- Carries the film reels above a machine's head and lets the whole reel unit slide to and fro for alignment.
- Datum: the head's flat top, and the rear face of the upright reel plate at mid-travel. The head's top is a 6 mm aluminium plate that starts 4 mm behind the datum and runs forward.
- The reel plate moves 3 mm each way and should stop against the bracket at the rear.
- Two 8 mm guide pins, 40 mm apart, and an M6 adjusting screw between them cross the bracket 35.5 mm above the head. A block behind it, 62 x 13 x 19 mm, holds and locates the pins.
- Load: the reel unit with a full roll, 33 N at most 54 mm forward, plus a 50 N hand push in any direction on the hub's end, 106 mm forward and 118.5 mm above the head.
- Wiped with 70% ethanol.
- Yearly need: 80.

An upright face behind the plate and a foot on the head make an angle, so I laser-cut and bend it from one sheet. It is 3 mm 304 stainless with a 3 mm inside radius. The block's M4 screws find only about four turns of thread in this thickness, and steel holds them better than soft aluminium sheet. Passivated, it needs no coating.

The upright's front face stands 3 mm behind the datum, so it is the reel plate's rear stop. It is 102 mm wide and 46.5 mm high; the foot is 46 mm deep, with four 4.5 mm holes. The pins pass through 8.3 mm holes without touching, because the block locates them. The screw has 6.6 mm.

The row of holes is the weak section, with 70.8 mm of metal left. The worst push on the hub's end slants forward and down, 141 mm from that row. With the weight it gives about 9000 N mm there, or 85 MPa.

The part in CadQuery (millimetres):

```python
"""Reel bracket."""

import cadquery as cq


def grid(us, vs):
    return [(u, v) for u in us for v in vs]


def pair(half, middle=0):
    return middle - half, middle + half


CLEAR = {2.5: 2.9, 3: 3.4, 3.5: 3.9, 4: 4.5, 5: 5.5, 6: 6.6}
HEAD_TOP = 224.5
HUB = (-56, 346, 343)
ALIGN_Z = -83
ALIGN_PINS = pair(20)
SHIFT = 3
ANGLE_W, ANGLE_T, ANGLE_TOP, ANGLE_FEET = 102, 3, 271, grid(pair(34), (14, 32))
ALIGN_HOLES = pair(10.5)


y = -SHIFT - ANGLE_T
top = ANGLE_TOP - HEAD_TOP

# Section of a bent sheet, inner bend radius ANGLE_T
bracket = (
    cq.Workplane("YZ")
    .moveTo(y, top)
    .lineTo(y, 2 * ANGLE_T)
    .tangentArcPoint((2 * ANGLE_T, -2 * ANGLE_T))
    .lineTo(40, 0)
    .lineTo(40, ANGLE_T)
    .lineTo(y + 2 * ANGLE_T, ANGLE_T)
    .tangentArcPoint((-ANGLE_T, ANGLE_T))
    .lineTo(y + ANGLE_T, top)
    .close()
    .extrude(ANGLE_W / 2, both=True)
)

for xs, d in ((ALIGN_PINS, 8.3), (ALIGN_HOLES, 4), ([0], CLEAR[6])):
    bracket = (
        bracket.copyWorkplane(cq.Workplane("XZ", origin=(0, y, 0)))
        .pushPoints(grid(xs, [HUB[2] + ALIGN_Z - HEAD_TOP]))
        .hole(d, ANGLE_T)
    )

bracket = (
    bracket.copyWorkplane(cq.Workplane("XY", origin=(0, 0, ANGLE_T)))
    .pushPoints(ANGLE_FEET)
    .hole(CLEAR[4], ANGLE_T)
)

result = bracket
```
